Job: connect a gear motor to the turntable that feeds balls in a launching machine, and carry the stirring post above it.

- Datum: gearbox face on the feeder axis; z up, mm.
- Drive shaft: 8 mm, D-shaped with a flat 1 deep and 12 long, ending at z 15.
- The deck above the gearbox is 3 thick, with a 24 hole.
- Turntable: hexagon socket, 19.2 across flats at its top and slightly wider below, from z 24 to 44. Its 3 thick top has a 16.3 hole. It must lift off for cleaning.
- Stirring post: M10 thread, entering 15 deep, with a 30 mm washer and a nut that hold the turntable down.
- Torque: 3.5 N m, 5 at the peak, in both directions; up to 83 N of balls press down.
- 3,000 a year, in felt dust.

A hexagon drives the turntable both ways without a key and lets it lift straight off. Stock bar of 19.05 mm across flats already fits the socket, so only the ends and one cross hole need machining. I use 6061 aluminium, which does not rust in the open hopper.

The lower end has a reamed 8.02 mm bore, 13 mm deep. Its flat floor stands on the shaft's end, so the weight of balls goes into the shaft and not onto the set screw. That M5 screw bears on the flat at z 9, below the socket.

The hexagon ends at z 44 and carries the turntable's top. A 16 mm spigot rises another 3.2 mm through the 3 mm plate. The washer tightens on the spigot and leaves the turntable 0.2 mm free, so the plastic is not crushed. The M10 thread is 16 mm deep, with solid metal between it and the shaft bore.

CAD program (CadQuery, mm):

```python
"""Feed hub. Stands on the end of the 8 mm D shaft, which passes through the deck, with a set screw on the flat.

Here z = 0 is the hub's lower end, 2 mm above the gearbox face. DECK_Z, TURNTABLE_Z and FEED_HUB_Z are heights above the floor that the machine stands on.
"""

import math

import cadquery as cq

WALL = 3
PITCH = {3: 0.5, 4: 0.7, 5: 0.8, 6: 1, 8: 1.25, 10: 1.5, 12: 1.75}
DECK_Z = 395
TURNTABLE_Z = 402
TURNTABLE_HIGH = 40
FEED_HUB_AF = 19.05
FEED_HUB_Z = 397
FEED_SET_Z = 7
FEED_SPIGOT_D = 16
FEED_SPIGOT_HIGH = 3.2
FEED_HUB_HIGH = TURNTABLE_Z + TURNTABLE_HIGH - WALL - FEED_HUB_Z
STIRRER_IN = 15
GEARBOX_SHAFT = 8
SHAFT_BORE = GEARBOX_SHAFT + 0.02  # reamed, for the D shaft
FEEDER_OUT = 15


def tapped(d, deep):
    """A blind tapped hole that goes down from z = 0, with the core hole under its thread."""
    core, floor = (d - PITCH[d]) / 2, -deep - 2 * PITCH[d]
    return (
        cq.Workplane("XZ")
        .polyline([(0, 0), (d / 2, 0), (d / 2, -deep), (core, -deep), (core, floor), (0, floor - 0.6 * core)])
        .close()
        .revolve(360, (0, 0, 0), (0, 1, 0))
    )


top, end = FEED_HUB_HIGH, FEED_HUB_HIGH + FEED_SPIGOT_HIGH
shaft_bore = cq.Workplane("XY").circle(SHAFT_BORE / 2).extrude(DECK_Z + FEEDER_OUT - FEED_HUB_Z)
set_screw = cq.Workplane("XZ", origin=(0, 0, FEED_SET_Z)).circle(2.5).extrude(-FEED_HUB_AF)

hub = (
    cq.Workplane("XY")
    .polygon(6, FEED_HUB_AF / math.cos(math.radians(30)))
    .extrude(top)
    .faces(">Z")
    .workplane()
    .circle(FEED_SPIGOT_D / 2)
    .extrude(FEED_SPIGOT_HIGH)
    .faces(">Z")
    .edges()
    .chamfer(0.5)
    .cut(shaft_bore)
    .cut(tapped(10, STIRRER_IN + 1).translate((0, 0, end)))
    .cut(set_screw)
)

result = hub
```
